A classroom robot's controller docks into the nose of a flat housing. This part is the housing's upper half, and the posts of a tilting fork stand on it. Datum: nose, centre line, seam (x, y, z in mm).
- Lower half: 110 x 80 at the seam. Upper face at z 10.
- Controller: 60 x 60, slides in from the nose, flush on top. Its moulding gates, on the rear face at y 18.5, need a relief 6 wide, 0.6 deep and up to z 1.7.
- Posts: each stands on one stud, 6.47 square at its root, 6.0 at its tip and 8 long, at any of x 75, 85, 95 and y ±15, ±25. One post can bring 0.3 N m.
- Circuit board behind the controller: top face at z -5, propped from below at (65.5, ±22) and (92, 0).
- Screws of 1.7 from below, up to z 7.7: at (98, ±34.8) through the board, at (8, ±35) through tubes that end at the seam.
- Card-edge socket through the bay's rear wall: y ±13.4, up to z 3.
- Battery socket in the rear wall: y 7.5, 7.4 wide, up to z 1.1.
- Power key in the left wall: x 63, 7.6 wide, top at z -0.95; its switch ends at y -33.1.
- 30,000 a year.

The shell is a U round the controller's bay, moulded in ABS with 1.8 mm outer walls, 1.7 mm walls round the bay and a 1.6 mm skin. Every opening faces up or lies on the rim, so the mould needs no slides.

The twelve sockets are cored from outside, 8.2 mm deep, so an 8 mm stud seats fully and its block stands on the deck. Ribs on all four sides grip at 6.4 mm, 0.07 mm less than the stud's root. The sockets hang in two blocks with 1.2 mm floors that end 0.6 mm above the seam, 5.6 mm clear of the board.

The rear screw bosses reach down to z -5 and clamp the board; the front two stop at the seam. Three posts hold the board down on its props. Six ribs on the side walls reach 1.2 mm into the lower half and locate it. A short tongue closes the gap above the power key, and a rib behind the switch takes the finger's push, so that the solder doesn't. The rib's front face lies at y -33.19 at the ceiling, so that despite its draft it meets the switch's upper edge, at z -0.5; from there down to its lead-in it is at most 0.03 mm off. Set 0.05 mm behind the switch at the ceiling, it would be 0.14 to 0.16 mm off at the switch, and the solder would take the push first. The key must be held down while the board's two screws are tightened: the board has 0.1 mm of play round them, which takes up a gap that tolerances leave.

The part in CadQuery (millimetres):

```python
"""Expansion top."""

import math
import cadquery as cq

PITCH = 10
CUBE = 2 * PITCH
CELL = PITCH / 2  # middle of a stud or socket from the middle of a face
FLOOR_R = 0.4  # inside a case, between floor and wall and round the roots of ribs and bosses
DRAFT, PIN_DRAFT = 0.55, 0.8  # degrees: on walls, on bosses and in holes
SHUT_OFF = 3  # degrees: on the sides of ports and notches, along which core and cavity shut on each other
GATE_SINK = 0.6  # a gate lies so far below a face that runs or seats
SOCKET = 6.4  # between a socket's walls and ribs
BLOCK_WALL = (PITCH - SOCKET) / 2
WEB = 1.1  # between two sockets
RIB, RIB_PITCH = 1.2, 2.8
LEAD_IN, LEAD_DEPTH = 0.3, 0.7
SOCKET_DEPTH = PITCH - BLOCK_WALL
PILOT = 1.4
CLEAR = 1.9
BOSS = 4
SHELL_H, SHELL_WALL, SHELL_SKIN, SHELL_EDGE, SHELL_CORNER = 10, 1.8, 1.6, 1, 1.8
CEILING = SHELL_H - SHELL_SKIN
DOCK_L, DOCK_W, CORE, BAY_GAP = 110, 80, 60, 0.1
REAR_GATE_Y, REAR_GATE_RELIEF = 18.5, (6, 1.7)  # the controller's moulding gates stand in a relief of the bay's rear wall; its middle, and its width and height
CAP_GAP = 0.15
CAP_PROUD = 0.5
FLANGE_GAP = 0.4  # between a cap's flange and the shell, so that no tolerance holds a key down
POWER_X, POWER_CAP = 63, (7.6, 3.6)
BOARD_T = 1.6
CORE_BOARD_Z = -1
TAB_PLAY = 0.08
DOCK_BOARD_Z = -6.6
DOCK_TOP = DOCK_BOARD_Z + BOARD_T
ARM_SCREWS = [(8, -35), (8, 35)]
DOCK_SCREWS = [(98, -34.8), (98, 34.8)]
DOCK_PROPS = [(65.5, -22), (65.5, 22), (92, 0)]
DECK_SOCKETS = [(x, s * y) for x in (75, 85, 95) for y in (15, 25) for s in (-1, 1)]
REAR_PORTS = {"BATT": 7.5}
PORT_WAYS = {"BATT": 2}
EDGE_SOCKET_Y = 13.4
EDGE_SOCKET_TOP = 3
XH_SIDE = dict(pitch=2.5, over=4.9, height=6.1)  # JST XH, side entry: for the battery, whose plug is too large for the other ports
SIDE_SWITCH = dict(w=4.5, top=5.2)
SIDE_CAP_FLANGE, SIDE_CAP_BORE = 0.9, 1.4
BACKSTOP = 1.3  # a rib of the shell behind each side switch takes the finger's force
SIDE_CAP_H = CAP_PROUD + SHELL_WALL + FLANGE_GAP + SIDE_CAP_FLANGE


def about(middle, size):
    return middle - size / 2, middle + size / 2


def lean(height, draft=DRAFT):
    """What the draft takes off over that height."""
    return abs(height) * math.tan(math.radians(draft))


def slab(x, y, z, corner=0, draft=0):
    """A block over the spans x, y and z; draft narrows it from z[0] to z[1]."""
    outline = cq.Sketch().rect(abs(x[1] - x[0]), abs(y[1] - y[0]))
    if corner:
        outline = outline.vertices().fillet(corner)
    return (
        cq.Workplane("XY", origin=(sum(x) / 2, sum(y) / 2, z[0]))
        .placeSketch(outline)
        .extrude(z[1] - z[0], taper=draft)
    )


def notch(x, y, z):
    """An opening in a rim at z[0], with leaning sides; x and y are its spans at its bottom z[1]."""
    flare = lean(z[1] - z[0], SHUT_OFF)
    return slab(*[(min(span) - flare, max(span) + flare) for span in (x, y)], z, draft=SHUT_OFF)


def peg(at, d, z):
    """A round post or hole, d across at z[0]."""
    height = abs(z[1] - z[0])
    cone = cq.Solid.makeCone(
        d / 2,
        d / 2 - lean(height, PIN_DRAFT),
        height,
        cq.Vector(*at, z[0]),
        cq.Vector(0, 0, math.copysign(1, z[1] - z[0])),
    )
    return cq.Workplane(obj=cone)


def rooted(body, radius=FLOOR_R):
    """The boss that hangs from the ceiling, with a fillet round its root."""
    box = body.val().BoundingBox()
    ground = slab((box.xmin - PITCH, box.xmax + PITCH), (box.ymin - PITCH, box.ymax + PITCH), (CEILING, CEILING + PITCH))
    root = cq.selectors.BoxSelector(
        (box.xmin - 1, box.ymin - 1, CEILING - 0.01),
        (box.xmax + 1, box.ymax + 1, CEILING + 0.01),
    )
    return ground.union(body).edges(root).fillet(radius).cut(ground)


def pilot(at, z, relief=1):
    """The hole, open at z[0], in which a case screw forms its thread; it starts wider, so that the boss doesn't split."""
    step = z[0] + relief
    return peg(at, CLEAR, (z[0], step)).union(peg(at, PILOT, (step, z[1])))


def socket_rib(depth, length):
    """A round-nosed rib below z = 0, from x = 0 outward, with a lead-in at its nose."""
    grow = 2 * lean(depth)
    rib = (
        cq.Workplane("XY", origin=(length / 2, 0, -depth))
        .slot2D(length + grow, RIB + grow)
        .extrude(depth, taper=DRAFT)
    )
    return rib.cut(slab(about(-RIB, 2 * (RIB + LEAD_IN)), about(0, 2 * RIB), (0, -LEAD_DEPTH), draft=30))


def socket(depth, corner):
    """What a socket takes out below z = 0: its walls stand back behind two ribs each."""
    width = PITCH - WEB
    body = slab(about(0, width), about(0, width), (0, -depth), corner, DRAFT)
    rib = socket_rib(depth, 2 * BLOCK_WALL)
    for turn in (0, 90, 180, 270):
        for y in about(0, RIB_PITCH):
            body = body.cut(rib.translate((SOCKET / 2, y, 0)).rotate((0, 0, 0), (0, 0, 1), turn))
    return body


CORE_TOP = CORE_BOARD_Z + BOARD_T
POWER_Z = DOCK_TOP + SIDE_SWITCH["w"] / 2
POWER_BACK_Y = SIDE_CAP_H - CAP_PROUD - DOCK_W / 2 + SIDE_SWITCH["top"] - SIDE_CAP_BORE


def edge_socket_way():
    """The gap in the walls that the card-edge socket passes."""
    return notch((CORE - 3, CORE + 3), about(0, 2 * EDGE_SOCKET_Y + 0.7), (0, EDGE_SOCKET_TOP + 0.3))


def tongue_width(cap):
    """Of the tongue that closes a side key's notch above its cap."""
    return cap[0] + 2 * (CAP_GAP + lean(cap[1], SHUT_OFF) - TAB_PLAY)


def backstop(length, z, aside=0):
    """The rib behind the power key's switch, from z[0] down to z[1], with a lead-in"""
    rib = slab((-lean(z[0] - POWER_Z - SIDE_SWITCH["w"] / 2), length), about(aside, BACKSTOP), z, draft=DRAFT)  # despite its draft it meets the switch's upper edge
    lead_in = (
        cq.Workplane("XZ", origin=(0, aside, 0))
        .polyline([(0, z[1]), (0.6, z[1]), (0, z[1] + 0.9)])
        .close()
        .extrude(BACKSTOP, both=True)
    )
    return rib.cut(lead_in).rotate((0, 0, 0), (0, 0, 1), 90).translate((POWER_X, POWER_BACK_Y, 0))


def guide_rib(at, turn, z=CEILING):
    """A rib on an upper shell's wall that reaches into the base and locates it; the wall's inner face is at at, and turn points inward"""
    rib = slab((-0.5, 1.3), about(0, 1.3), (z, 0), draft=DRAFT)
    rib = rib.union(slab((0.06, 1.15), about(0, 1.1), (0, -1.2)))
    return rib.rotate((0, 0, 0), (0, 0, 1), turn).translate((*at, 0))


def bay():
    """The controller's bay."""
    reach = BAY_GAP + lean(SHELL_H)
    return slab((-PITCH, CORE + reach), about(0, CORE + 2 * reach), (SHELL_H, 0), 0.6, DRAFT)


def dock_room():
    wall = SHELL_WALL
    front, middle, rear = wall, CORE + wall, DOCK_L - wall
    side, arm = DOCK_W / 2 - wall, CORE / 2 + wall
    corners = [
        (front, -side),
        (rear, -side),
        (rear, side),
        (front, side),
        (front, arm),
        (middle, arm),
        (middle, -arm),
        (front, -arm),
        (front, -side),
    ]
    room = cq.Sketch().polygon(corners).vertices().fillet(0.6)
    return (
        cq.Workplane("XY")
        .placeSketch(room)
        .extrude(CEILING, taper=DRAFT)
        .faces(">Z")
        .edges()
        .fillet(FLOOR_R)
    )


def bay_relief():
    return notch(about(CORE + BAY_GAP, 2 * GATE_SINK), about(REAR_GATE_Y, REAR_GATE_RELIEF[0]), (0, REAR_GATE_RELIEF[1]))


def dock_shell():
    shell = slab((0, DOCK_L), about(0, DOCK_W), (0, SHELL_H), SHELL_CORNER, DRAFT)
    shell = shell.faces(">Z").edges().fillet(SHELL_EDGE)
    return shell.cut(bay()).cut(dock_room()).cut(edge_socket_way()).cut(bay_relief())


def battery_notch():
    """The battery's socket is taller than the others and reaches into the top."""
    width = (PORT_WAYS["BATT"] - 1) * XH_SIDE["pitch"] + XH_SIDE["over"] + 0.4
    opening = notch((-2, 4), about(0, width), (-DOCK_TOP, XH_SIDE["height"] + 0.25))
    return opening.translate((DOCK_L - 0.6, REAR_PORTS["BATT"], DOCK_TOP))


def deck_sockets():
    """Their corners and floors are rounded, clear of a stud"""
    one = socket(SOCKET_DEPTH, SHELL_SKIN / 2).faces("<Z").edges().fillet(FLOOR_R)
    return [one.translate((*at, SHELL_H)) for at in DECK_SOCKETS]


def make_expansion_top():
    xs, inner = [x for x, _ in DECK_SOCKETS], DOCK_W / 2 - SHELL_WALL
    top = dock_shell()
    for s in (-1, 1):
        deck = slab(
            (min(xs) - CELL - 0.7, max(xs) + CELL + 0.7),
            about(s * CUBE, CUBE + 1.4),
            (CEILING, SHELL_H - SOCKET_DEPTH - 1.2),
            1,
            DRAFT,
        )
        top = top.union(rooted(deck, SHELL_SKIN / 2))
    for screws, end in ((ARM_SCREWS, 0), (DOCK_SCREWS, DOCK_TOP)):
        for at in screws:
            top = top.union(rooted(peg(at, BOSS, (CEILING, end))))
            top = top.cut(pilot(at, (end, CEILING), CORE_TOP + 1 - end))
    for at in DOCK_PROPS:
        top = top.union(rooted(peg(at, 2.4, (CEILING, DOCK_TOP))))
    for x in (20, 50, 104):
        for s in (-1, 1):
            top = top.union(guide_rib((x, s * inner), -90 * s))
    top = top.union(slab(about(POWER_X, tongue_width(POWER_CAP)), (0.05 - DOCK_W / 2, -inner), (0, POWER_Z + POWER_CAP[1] / 2 + CAP_GAP)))  # closes the power key's notch
    top = top.union(backstop(7, (CEILING, DOCK_TOP + 0.8), -0.75))
    for opening in (*deck_sockets(), battery_notch()):
        top = top.cut(opening)
    return top


result = make_expansion_top()
```
